- 100,000 a year: the part that closes a laboratory tube rack, steadies the tubes and serves as its handle.
- Datum: bench z = 0, rack centre x = y = 0, back +y.
- Tubes: 12 to 13 mm across, 75 mm or longer, 6 x 15 at 15.8 mm pitch, bottoms at z 5.6 to 6.4. Leave 15 mm free to grip.
- The lower frame has holes 5.6 x 2.2 mm at x = ±39.5 and ±86.9. Front: y -48.5 to -46.3, catch faces z 27.3. Back: y 49.5 to 51.7, catch faces z 4.5.
- It supports this part at z 34.5 in front and z 6.4 behind y 48.5.
- Its studs, at the same x, are 5.2 wide, z 32.1 to 34.5, and reach y 49.5. Hold them up and down.
- Closing is one straight push down, for good.
- Lifted by its ends: 21 N, so 2.6 N per hole.
- Steam at 121 °C; tray 250 x 110 mm.

A straight push down suits an upturned U: back wall, top grid and front rail on four legs. It is moulded in polypropylene, which bears the steam and bends well enough for snaps.

The top stands at z 61, which leaves at least 19 mm of the shortest tube to grip. The openings narrow from 13.5 to 13.3 mm. Fingertips lift the grid by its end rims, 5 mm wide outside the tubes.

Each hole takes a split tab with two 1.8 mm square prongs. They bend 0.7 mm over 7.4 mm, a strain of 1.5 x 1.8 x 0.7 / 7.4² = 3.5%. The back posts are notched to give the prongs that length. In front they spring from ribs, whose shoulders rest on the lower frame.

Inside each back post a groove lets the stud pass, then a 30 degree ramp leads it into a hole with 0.2 mm of room above and below.

The model, in CadQuery:

```python
"""Upper frame. Back wall, top grid and upper front wall, open below."""

from math import radians, tan
import cadquery as cq

LENGTH, WIDTH, HEIGHT, CENTRE_TOP = 245, 103, 61, 34.5
PANEL, CORNER_R = 3, 10  # thickness of the top grid and the walls; the tiers' corners
CENTRE, BASE = 3.3, 2.8  # the lower frame's centre grid and base: thickness at the front; the mould's slide between them leaves them 0.9 thinner at the back
DRAFT, FINE_DRAFT, EDGE_R = 2, 0.5, 0.6  # the fine draft is for inner faces, snaps and lugs
SLOPE = tan(radians(FINE_DRAFT))
COLUMNS, ROWS, PITCH = 15, 6, 15.8
FIRST_X, FIRST_Y = -(COLUMNS - 1) / 2 * PITCH, -(ROWS - 1) / 2 * PITCH
OPENING, OPENING_R, WIDE_R = 13.5, 1.5, 6  # 13.3 at the underside: the hole for 13x75 and 13x100 tubes
MOUTH = 0.5
POST, RAIL, WINDOW_R = 14, 8.5, 2
POST_BARS = (2, 5, 10, 13)  # each post is in line with a bar of the grids
POSTS = [(n - COLUMNS / 2) * PITCH for n in POST_BARS]
WALL_L = 2 * POSTS[-1] + POST
INSIDE = WIDTH / 2 - PANEL  # the walls' inner faces
LUG_W, LUG_L, LUG_H, LUG_R = 2.4, 4, 3, 1.1  # round-ended lugs brace the back wall under the top grid
FOLD_R, FOLD_SUNK, FOLD_DROP = 1.8, 0.2, 4.5  # a fold's radius; its relief's depth, and reach along the wall
NOTCH, MITRE, MITRE_RISE = 1.2, 0.7, 2.3  # at each end of a fold: the notch in the tier, and the step that shows the wall's mitre
PRONG, TAB_SLOT, TAB_L, BARB, PLAY = 1.8, 1.6, 7.4, 0.9, 0.2
HEAD, BARB_LAND, LEAD_IN, NOSE, TIP_GAP, TIP_R = 2.4, 0.4, 30, 0.5, 2, 0.3
TAB_W = TAB_SLOT + 2 * PRONG
HOLE_W = TAB_W + 2 * PLAY
RIB_W = 3  # each prong of a leg springs from a rib, whose shoulder stands on the centre grid
TAB_NOTCH = 7.6
STUD_L, RUNWAY_L = 1, 19.7  # square studs on the centre grid run up a ramped groove in each back post and click into its hole
FOOT_H = 4.5
MARK_DEPTH = 0.15
GRID_MARK = 3
LEG_MARK = 8
LEG_MARK_UP = 5
FOLD_MARK, FOLD_MARK_DEPTH = 4.5, 0.05
MARKED_BARS = {2: (-5.5, -3.5, -1.5, 0.5, 3.5, 5.5), 1: (-6.5, -4.5, -2.5, 2.5, 4.5, 6.5), 0: (-1.5, 1.5)}  # in pitches, y: x
END_MARK_X = 119.6
FOLD_MARKS = [0, *POSTS]
WALL_FOOT = FOOT_H + BASE - (WIDTH - PANEL) * SLOPE  # the back wall stands on the base
LEG_TAB_Y, POST_TAB_Y, POST_TAB_Z = PLAY + PRONG - INSIDE, WIDTH / 2 - PRONG, FOOT_H - PLAY + TAB_L


def rounded_rectangle(width, height, radius):
    return cq.Sketch().rect(width, height).vertices().fillet(radius)


def tier(thickness):
    """A plate with a rounded rim, cut back where the walls pass."""
    plate = (
        cq.Workplane("XY", origin=(0, 0, HEIGHT - thickness))
        .placeSketch(rounded_rectangle(LENGTH, WIDTH, CORNER_R))
        .extrude(thickness, taper=DRAFT)
        .faces(">Z").edges().fillet(EDGE_R)
    )
    passages = (
        cq.Workplane("XY", origin=(0, 0, HEIGHT))
        .pushPoints([(0, -WIDTH / 2), (0, WIDTH / 2)])
        .rect(WALL_L + 2 * NOTCH, 2 * PANEL)
        .extrude(2 * thickness, both=True)
    )
    return plate.cut(passages)


def grid(thickness):
    crossings = [(i * PITCH, k * PITCH) for j, bars in MARKED_BARS.items() for i in bars for k in {-j, j}]
    ends = [(x, k * 2 * PITCH) for x in (-END_MARK_X, END_MARK_X) for k in (-1, 0, 1)]
    marks = (
        cq.Workplane("XY", origin=(0, 0, HEIGHT - MARK_DEPTH))
        .pushPoints(crossings + ends)
        .circle(GRID_MARK / 2)
        .extrude(MARK_DEPTH)
    )
    return tier(thickness).cut(marks)


def opening(wide):
    """The room of one tube opening with its lead-in; wide lists the corners, as signs of x and y, that have the wide radius."""
    square = cq.Sketch().rect(OPENING, OPENING)
    for corner in ((-1, -1), (1, -1), (1, 1), (-1, 1)):
        nearest = cq.NearestToPointSelector((corner[0] * OPENING, corner[1] * OPENING, 0))
        square = square.reset().vertices(nearest).fillet(WIDE_R if corner in wide else OPENING_R)
    above = cq.Workplane("XY", origin=(0, 0, -MOUTH / 2)).box(OPENING + 3 * MOUTH, OPENING + 3 * MOUTH, MOUTH)
    reach = OPENING / 2 + MOUTH
    return (
        cq.Workplane("XY")
        .placeSketch(square)
        .extrude(CENTRE, taper=DRAFT)
        .union(above)
        .edges(cq.selectors.BoxSelector((-reach, -reach, -MOUTH / 2), (reach, reach, MOUTH / 2)))
        .chamfer(MOUTH)
        .solids().val()
    )


def openings(front_corners):
    """The tube openings of a grid. Its four outer corners are wide, and the front_corners, given as (column, side)."""
    wide = {(i, ROWS - 1, side, 1) for i, side in front_corners}
    wide |= {(i, j, x, y) for i, x in ((0, -1), (COLUMNS - 1, 1)) for j, y in ((0, -1), (ROWS - 1, 1))}
    kinds, rooms = {}, []
    for i in range(COLUMNS):
        for j in range(ROWS):
            corners = tuple(sorted(c[2:] for c in wide if c[:2] == (i, j)))
            if corners not in kinds:
                kinds[corners] = opening(corners)
            rooms.append(kinds[corners].moved(cq.Location((FIRST_X + i * PITCH, FIRST_Y + j * PITCH, 0))))
    return (
        cq.Workplane(obj=cq.Compound.makeCompound(rooms))
        .rotate((0, 0, 0), (1, 0, 0), 180)
        .translate((0, 0, HEIGHT))
    )


def wall(bottom, top, sill, head):
    """A wall from bottom to top, with three windows from sill to head between its posts."""
    inner = WALL_L / 2
    outer = inner - PANEL * tan(radians(DRAFT))
    frame = (
        cq.Workplane("XZ", origin=(0, top, 0))
        .polyline([(-outer, 0), (outer, 0), (inner, PANEL), (-inner, PANEL)])
        .close()
        .extrude(top - bottom)
        .faces("<Z").edges("|Y").fillet(EDGE_R)
    )
    for left, right in zip(POSTS, POSTS[1:]):
        window = (
            cq.Workplane("XY", origin=((left + right) / 2, (sill + head) / 2, 0))
            .placeSketch(rounded_rectangle(right - left - POST, head - sill, WINDOW_R))
            .extrude(PANEL, taper=DRAFT)
        )
        frame = frame.cut(window)
    rims = cq.selectors.BoxSelector((POSTS[0], bottom + PLAY, -1), (POSTS[-1], top - PLAY, 1))
    frame = frame.faces("<Z").edges(rims).fillet(EDGE_R)
    # the inner face has the fine draft, from the top grid down
    shoulder = HEIGHT - PANEL
    slack = (
        cq.Workplane("YZ")
        .polyline([(shoulder, PANEL), (0, PANEL - shoulder * SLOPE), (0, 2 * PANEL), (shoulder, 2 * PANEL)])
        .close()
        .extrude(LENGTH / 2, both=True)
    )
    return frame.cut(slack)


def fold_skin(depth):
    bend = FOLD_R + FOLD_SUNK
    return (
        cq.Workplane("YZ")
        .moveTo(0, 0)
        .lineTo(PANEL, 0)
        .lineTo(PANEL, depth)
        .lineTo(bend, depth)
        .tangentArcPoint((depth, bend), relative=False)
        .lineTo(depth, FOLD_DROP)
        .lineTo(0, FOLD_DROP)
        .close()
        .extrude(WALL_L / 2, both=True)
    )


def fold(marked):
    """What a square corner loses to become a fold: its rounded relief, marks, and mitred ends. y runs along the tier, z along the wall."""
    marks = (
        cq.Workplane(cq.Plane(origin=(0, 0, 0), xDir=(1, 0, 0), normal=(0, 1, 1)))
        .pushPoints([(x, 0) for x in marked])
        .ellipse(FOLD_MARK / 2, 0.4 * FOLD_MARK)  # a round mark, wrapped round the fold
        .extrude(PANEL)
    )
    room = fold_skin(FOLD_SUNK).union(fold_skin(FOLD_SUNK + FOLD_MARK_DEPTH).intersect(marks))
    for x in (-WALL_L / 2, WALL_L / 2 - MITRE):
        mitre = (
            cq.Workplane("YZ", origin=(x, 0, 0))
            .polyline([(0, 0), (PANEL, 0), (PANEL, MITRE_RISE)])
            .close()
            .extrude(MITRE)
        )
        room = room.union(mitre)
    return room


def tab_section():
    """A tab from the side, with its tapered nose; its back, at y = 0, has the core's draft."""
    land, tip = TAB_L + BARB_LAND / 2, TAB_L + HEAD
    return (
        cq.Workplane("YZ")
        .polyline([(0, 0), (land * SLOPE, -land), (NOSE, -tip), (PRONG - NOSE, -tip), (PRONG, -land), (PRONG, 0)])
        .close()
    )


def tab():
    """Two barbed prongs that point down, with blunt tips."""
    inner, outer, tip = TAB_SLOT / 2, TAB_W / 2, -TAB_L - HEAD
    crest, ramp = outer + BARB, (HEAD - BARB_LAND) * tan(radians(LEAD_IN))
    return (
        cq.Workplane("XZ")
        .polyline([(inner, 0), (inner, -TAB_L), (TIP_GAP / 2, tip), (crest - ramp, tip), (crest, -TAB_L - BARB_LAND),
                   (crest, -TAB_L), (outer, -TAB_L), (outer, 0)])
        .close()
        .extrude(-PRONG)
        .faces("<Z").edges("|Y").fillet(TIP_R)
        .intersect(tab_section().extrude(POST, both=True))
        .mirror("YZ", (0, 0, 0), union=True)
    )


def runway():
    """The groove inside a back post, from its tab up to a ramp that ends just under the stud's hole."""
    ramp = (
        cq.Workplane("YZ")
        .polyline([(-STUD_L, RUNWAY_L), (0, RUNWAY_L - STUD_L / tan(radians(LEAD_IN))), (0, RUNWAY_L)])
        .close()
        .extrude(TAB_NOTCH, both=True)
    )
    return (
        cq.Workplane("XY", origin=(0, -PANEL / 2, 0))
        .rect(TAB_NOTCH, PANEL)
        .extrude(RUNWAY_L, taper=FINE_DRAFT)
        .cut(ramp)
    )


def back_wall():
    hole_h = CENTRE - (WIDTH - PANEL) * SLOPE + 2 * PLAY
    holes = (  # the studs' holes
        cq.Workplane("XY")
        .pushPoints([(x, CENTRE_TOP + PLAY - hole_h / 2) for x in POSTS])
        .rect(HOLE_W, hole_h)
        .extrude(PANEL, taper=FINE_DRAFT)
    )
    return (
        wall(WALL_FOOT, HEIGHT, FOOT_H + RAIL, HEIGHT - RAIL)
        .cut(holes)
        .rotate((0, 0, 0), (1, 0, 0), 90)
        .translate((0, WIDTH / 2, 0))
    )


def upper_wall():
    """A rail with four legs."""
    marks = (
        cq.Workplane("XY")
        .pushPoints([(x, CENTRE_TOP + LEG_MARK_UP) for x in POSTS])
        .circle(LEG_MARK / 2)
        .extrude(MARK_DEPTH)
    )
    return (
        wall(CENTRE_TOP, HEIGHT, CENTRE_TOP - RAIL, HEIGHT - RAIL)
        .cut(marks)
        .rotate((0, 0, 0), (1, 0, 0), 90)
        .translate((0, WIDTH / 2, 0))
        .rotate((0, 0, 0), (0, 0, 1), 180)
    )


lug_depth = LUG_H + PANEL / 2
lug = (
    cq.Workplane("XY", origin=(0, lug_depth / 2, 0))
    .rect(LUG_W, lug_depth)
    .extrude(LUG_L, taper=FINE_DRAFT)
    .faces(">Z").edges("|Y").fillet(LUG_R)
    .rotate((0, 0, 0), (0, 1, 0), 180)
)

frame = grid(PANEL).union(back_wall()).union(upper_wall())

back_fold = fold(FOLD_MARKS).rotate((0, 0, 0), (1, 0, 0), 180).translate((0, WIDTH / 2, HEIGHT))
frame = frame.cut(back_fold).cut(back_fold.rotate((0, 0, 0), (0, 0, 1), 180))

for x in POSTS:
    frame = frame.union(lug.translate((x, INSIDE - LUG_H, HEIGHT - PANEL)))

# the legs' ribs, widest under the top grid
rib_l = HEIGHT - PANEL - CENTRE_TOP
ribs = (
    cq.Workplane("XY", origin=(0, LEG_TAB_Y - PANEL / 2, 0))
    .pushPoints([(x + side * (TAB_SLOT + RIB_W) / 2, 0) for x in POSTS for side in (-1, 1)])
    .rect(RIB_W + 2 * rib_l * SLOPE, PANEL + 2 * rib_l * SLOPE)
    .extrude(rib_l, taper=FINE_DRAFT)
    .rotate((0, 0, 0), (0, 1, 0), 180)
    .translate((0, 0, HEIGHT - PANEL))
)
frame = frame.union(ribs)

# the posts' notches, widest at the foot
notches = (
    cq.Workplane("XY", origin=(0, POST_TAB_Y, POST_TAB_Z - TAB_L))
    .pushPoints([(x, 0) for x in POSTS])
    .rect(TAB_NOTCH + 2 * TAB_L * SLOPE, 2 * PANEL + 2 * TAB_L * SLOPE)
    .extrude(TAB_L, taper=FINE_DRAFT)
)
frame = frame.cut(notches)

groove = runway()
for x in POSTS:
    frame = frame.cut(groove.translate((x, POST_TAB_Y, POST_TAB_Z)))

post_tab = tab()
leg_tab = post_tab.rotate((0, 0, 0), (0, 0, 1), 180)
for x in POSTS:
    frame = frame.union(leg_tab.translate((x, LEG_TAB_Y, CENTRE_TOP)))
    frame = frame.union(post_tab.translate((x, POST_TAB_Y, POST_TAB_Z)))

frame = frame.cut(openings([(i, -1) for i in range(COLUMNS)]))  # room for a number beside each column

result = frame
```
